A 1.5 kW router motor needs a front end that holds its shaft bearings in line with the stator. Take z = 0 at the motor body's front face, forward positive.

- Body: 93 × 82 mm outline, 65 mm bore, M4 threads 12 mm deep at x, y = ±26.2 mm. Windings end at z = −21.
- Bearings: two angular-contact, 25 × 47 × 12 mm, from z = 13 to 37. The shaft behind them is 30 mm in diameter.
- A separate cap clamps the outer rings. Its M50 × 1.5 male thread runs from z = 39 to 45.5, and its rim lies at z = 48.6.
- Load: 267 N sideways at z = 122.
- Speed 18,000 rpm; the bearings run warm, in wood dust.
- Stay inside the body's outline.
- 200 a year.

The bearing seat decides the material. Aluminium grows about twice as much as bearing steel when warm and would loosen the 47 mm rings; stainless 303 loosens them less than half as much, and needs no coating.

It is turned, with the bearing shoulder at z = 13. A 64.92 mm spigot, 4 mm long, enters the body's bore. The wall is 6.5 mm round the bearings and 4.8 mm at the thread relief. The front face stops at z = 48, so the cap's rim stays 0.6 mm clear and the cap clamps the rings, not the nose.

The 10 mm flange is squared to 70 mm and counterbored 4.5 mm for four M4 screws. The side load makes 267 × 122 = 32.6 N m at the face. Tipping about the flange's edge, that is about 260 N in each of the two far screws, well within an M4.

The model, in FreeCAD:

```python
"""Spindle nose."""

import FreeCAD as App
import Part
from FreeCAD import Vector
from math import cos, pi, sin

REGISTER = 0.08
CLEARANCE = {2.5: 2.9, 3: 3.4, 4: 4.5, 5: 5.5}
COUNTERBORE = {2.5: 5, 3: 6, 4: 8}
B7005 = (25, 47, 12)
BODY_L = 157
BODY_Z = 52
BODY_TOP = BODY_Z + BODY_L
TIE_R = 37
STATOR_D = 65
FLANGE_D, FLANGE_AF, FLANGE_L, SPINDLE_NOSE_D, SPINDLE_NOSE_L = 84, 70, 10, 60, 48
FRONT_BEARING_Z = 222
NOSE_THREAD_D = 50
Z = Vector(0, 0, 1)


def eased(corners):
    """The corners of a half section with their chamfers worked in."""
    points, out = [Vector(c[0] / 2, 0, c[1]) for c in corners], []
    for k, corner in enumerate(corners):
        here, size = points[k], corner[2] if len(corner) > 2 else 0
        if size:
            back = (points[k - 1] - here).normalize()
            on = (points[(k + 1) % len(points)] - here).normalize()
            out += [here + back * size, here + on * size]
        else:
            out.append(here)
    return out


def half_section(corners):
    """The face of a half section in the XZ plane."""
    points = eased(corners)
    return Part.Face(Part.makePolygon(points + points[:1]))


def counterbored(part, at, size, wall, seat):
    """Cuts a counterbored clearance hole, down from its mouth, into the part."""
    depth = wall + 0.5
    bore = Part.makeCylinder(CLEARANCE[size] / 2, depth, at - Z * depth)
    counterbore = Part.makeCylinder(COUNTERBORE[size] / 2, seat + 2, at - Z * seat)
    return part.cut(bore).cut(counterbore)


def corners_of(x, y):
    return [(sx * x, sy * y) for sx in (-1, 1) for sy in (-1, 1)]


TIE_PLACES = corners_of(TIE_R * cos(pi / 4), TIE_R * sin(pi / 4))
BEARING_SEAT = FRONT_BEARING_Z - BODY_TOP
BEARINGS_END = BEARING_SEAT + 2 * B7005[2]
SPINDLE_NOSE_SECTION = [(42, -4, 0.5), (STATOR_D - REGISTER, -4, 0.6), (STATOR_D - REGISTER, 0), (FLANGE_D, 0, 0.3), (FLANGE_D, FLANGE_L, 0.8), (SPINDLE_NOSE_D, FLANGE_L),
                        (SPINDLE_NOSE_D, SPINDLE_NOSE_L, 0.8), (NOSE_THREAD_D, SPINDLE_NOSE_L), (NOSE_THREAD_D, BEARINGS_END + 3), (NOSE_THREAD_D + 0.4, BEARINGS_END + 3),
                        (NOSE_THREAD_D + 0.4, BEARINGS_END), (B7005[1], BEARINGS_END, 0.4), (B7005[1], BEARING_SEAT), (42, BEARING_SEAT)]

nose = half_section(SPINDLE_NOSE_SECTION).revolve(Vector(0, 0, 0), Z, 360)
flats = Part.makeBox(FLANGE_AF, FLANGE_AF, 4 * SPINDLE_NOSE_L, Vector(-FLANGE_AF / 2, -FLANGE_AF / 2, -2 * SPINDLE_NOSE_L))
nose = nose.common(flats)
for x, y in TIE_PLACES:
    nose = counterbored(nose, Vector(x, y, FLANGE_L), 4, FLANGE_L, 4.5)

result = nose
Part.show(result)
```
